This cover closes a lower corner of a small driverless vehicle, above a swivel castor; measure x sideways and y lengthwise from the vehicle's centre, z from the floor, in mm. It rests at z = 165 on two supports with M4 threads at (248, 215) and (110, 369), meets a side skirt whose outer face at x = 272 ends at y = 205, and an end cover whose side is at x = 93.2 as far as y = 380 and slants inward from there, all within x = 290, y = 400 and z = 190, above which a laser scans. The castor swivels about (195, 300) with a 125 x 32 wheel and 38 trail, and at the front, where half of the covers go, its bogie can lift it by 5.5; crates and knees knock the cover with up to 150 N, and 20 are needed a year.

The castor decides how far down the cover can go. At axle height its wheel sweeps about 101 mm from the swivel, out to x = 296, beyond any wall that fits here. At z = 120 it sweeps only some 63 mm. So I end the band at 120, which leaves about 26 mm to the side wall. A front castor that its bogie has lifted by 5.5 mm sweeps some 73 mm there, which still leaves about 16 mm.

The band is 3 mm thick with a corner radius of 58. A 3 mm ledge on top stiffens it and rests on both supports, with a 4.5 mm hole at each.

The band stands 15 mm further out than the side skirt. A slanted facet bridges that step and runs down 30 mm as a tapering wing, so this step has no square edge to catch a crate. Gaps of about half a millimetre, to the side skirt and between ledge and end cover, take up tolerance.

At the end cover a straight band would fall short. The cover's side ends at y = 380, so a band that ran on at y = 398 would end free, 18 mm further out, as a square edge that can catch a crate. A second facet, 3 mm thick and as high as the band, therefore leads back from (109.8, 398) to (93.8, 382), with the ledge cut back to it. If it ended flush, at y = 380, its back would run 1.2 mm into the support at (110, 369), which reaches to y = 377. As it is, it clears that support by 0.8 mm, and a radius of 5 rounds off the 2 mm that stand out.

Sintered PA12 makes facets, ledge and curve in one piece without a mould. Whether it stands the 150 N knock is to be tested.

CAD program (build123d, mm):

```python
"""Skirt corner A."""

import math
from build123d import *

CLEAR = {2: 2.4, 2.5: 2.9, 3: 3.4, 4: 4.5, 5: 5.5, 6: 6.6, 8: 9, 12: 13.5}  # ISO 273 clearance holes
SKIN = 3  # wall of the printed covers
SKIRT_X = 272
SKIRT_Y = 205
LEDGE_Z = 165
LEDGE_X = 232
BAND_X, BAND_Y, BAND_R, BAND_Z, BAND_STEP, GUSSET_H = 287, 398, 58, 120, 224, 30
BAND_SCREWS = [(248, 215), (110, 369)]
NOSE_X = 93
END_STEP, END_R = 16, 5  # a facet leads the band back to the end cover, and ends in a radius
CUT = Mode.SUBTRACT
ORIGIN = ((0, 0),)


def rod(d, z, at=ORIGIN, on=Plane.XY, mode=Mode.ADD):
    with Locations(on), Locations(*[(u, v, sum(z) / 2) for u, v in at]):
        Cylinder(d / 2, abs(z[1] - z[0]), mode=mode)


def holes(d, z, at=ORIGIN, on=Plane.XY):
    rod(d, z, at, on, CUT)


def outline(points, on=Plane.XY):
    """A face through the corners (u, v), or (u, v, radius)."""
    runs = []
    for k, (u, v, *radius) in enumerate(points):
        p = Vector(u, v)
        if not radius or not radius[0]:
            runs.append((p,))
            continue
        a, b = ((Vector(*points[i % len(points)][:2]) - p).normalized() for i in (k - 1, k + 1))
        half = math.radians(a.get_angle(b)) / 2
        reach = radius[0] / math.tan(half)
        runs.append((p + a * reach, p + (a + b).normalized() * (radius[0] / math.sin(half) - radius[0]), p + b * reach))
    edges = []
    for run, after in zip(runs, runs[1:] + runs[:1]):
        edges += [Edge.make_three_point_arc(*run)] if len(run) > 1 else []
        edges += [Edge.make_line(run[-1], after[0])] if (run[-1] - after[0]).length > 1e-6 else []
    return on * Face(Wire(edges))


def prism(points, z, on=Plane.XY, mode=Mode.ADD):
    extrude(outline(points, on.offset(z[0])), z[1] - z[0], dir=on.z_dir, mode=mode)


def handed(hand):
    if hand < 0:
        mirror(about=Plane.YZ, mode=Mode.REPLACE)


hand = 1

x0, y0, ledge = NOSE_X + 0.8, SKIRT_Y + 0.5, BAND_Y - 42
back = END_STEP + SKIN * math.sqrt(2)  # to the inner face of the end cover's facet, which clears the support there
with BuildPart() as band:
    prism([(x0, BAND_Y - END_STEP, END_R), (x0 + END_STEP, BAND_Y), (BAND_X, BAND_Y, BAND_R), (BAND_X, BAND_STEP), (SKIRT_X, y0), (LEDGE_X, y0), (LEDGE_X, ledge, 20), (x0, ledge)], (BAND_Z, LEDGE_Z + SKIN))
    prism([(x0, BAND_Y - back), (x0 + back - SKIN, BAND_Y - SKIN), (BAND_X - SKIN, BAND_Y - SKIN, BAND_R - SKIN), (BAND_X - SKIN, BAND_STEP + 1), (SKIRT_X - SKIN - 1, y0), (x0, y0)], (BAND_Z, LEDGE_Z), mode=CUT)
    facet = Vector(BAND_X - SKIRT_X, BAND_STEP - y0)  # it runs out downward, into the side skirt
    prism([(0, 0), (facet.length, 0), (SKIN, -GUSSET_H), (0, -GUSSET_H)], (-SKIN, 0), Plane((SKIRT_X, y0, BAND_Z), facet, (facet.Y, -facet.X, 0)))
    holes(CLEAR[4], (LEDGE_Z, LEDGE_Z + SKIN), BAND_SCREWS)
    handed(hand)

result = band.part
```
